Both halves of a robot tool changer need a mark that tells users which type they hold. Each half has a recess milled for it.

- Recess: flat floor with round ends, 20.2 mm long and 5.2 wide overall. It runs round a 50 mm body, so it is 2.2 mm deep in the middle and 0.1 at the ends. The sides slope outward at 45°.
- The surface is hard-anodised aluminium.
- It must go on by hand in seconds, stay on for the product's life and lie flat.
- It meets oil mist and is wiped with cleaners, but is seldom touched otherwise.
- Two on each product, 2,000 a year.

The recess protects most of the mark from knocks, so a thin foil does the job and a riveted metal plate would only add work. Only the foil's tips stand about 0.1 mm proud of the body. I choose blue self-adhesive PET, 0.2 mm thick. It withstands oil and wiping, and needs no holes in the body.

The outline follows the recess with 0.2 mm less in length and width: 20 × 5 mm with fully round ends. That gap of 0.1 mm all round lets it be placed by hand without riding up the sloping sides. Round ends also leave no corners to lift.

At 2,000 a year a steel-rule die is the right tool. It is cheap to make, and it cuts the whole outline in one stroke.

The part in FreeCAD (millimetres):

```python
"""Label."""

import FreeCAD as App
import Part
from FreeCAD import Vector

LABEL_L = 20
LABEL_W = 5
LABEL_T = 0.2

r = LABEL_W / 2
x = LABEL_L / 2 - r

outline = Part.Wire([
    Part.LineSegment(Vector(-x, -r, 0), Vector(x, -r, 0)).toShape(),
    Part.Arc(Vector(x, -r, 0), Vector(x + r, 0, 0), Vector(x, r, 0)).toShape(),
    Part.LineSegment(Vector(x, r, 0), Vector(-x, r, 0)).toShape(),
    Part.Arc(Vector(-x, r, 0), Vector(-x - r, 0, 0), Vector(-x, -r, 0)).toShape(),
])
label = Part.Face(outline).extrude(Vector(0, 0, LABEL_T))

result = label
Part.show(result)
```
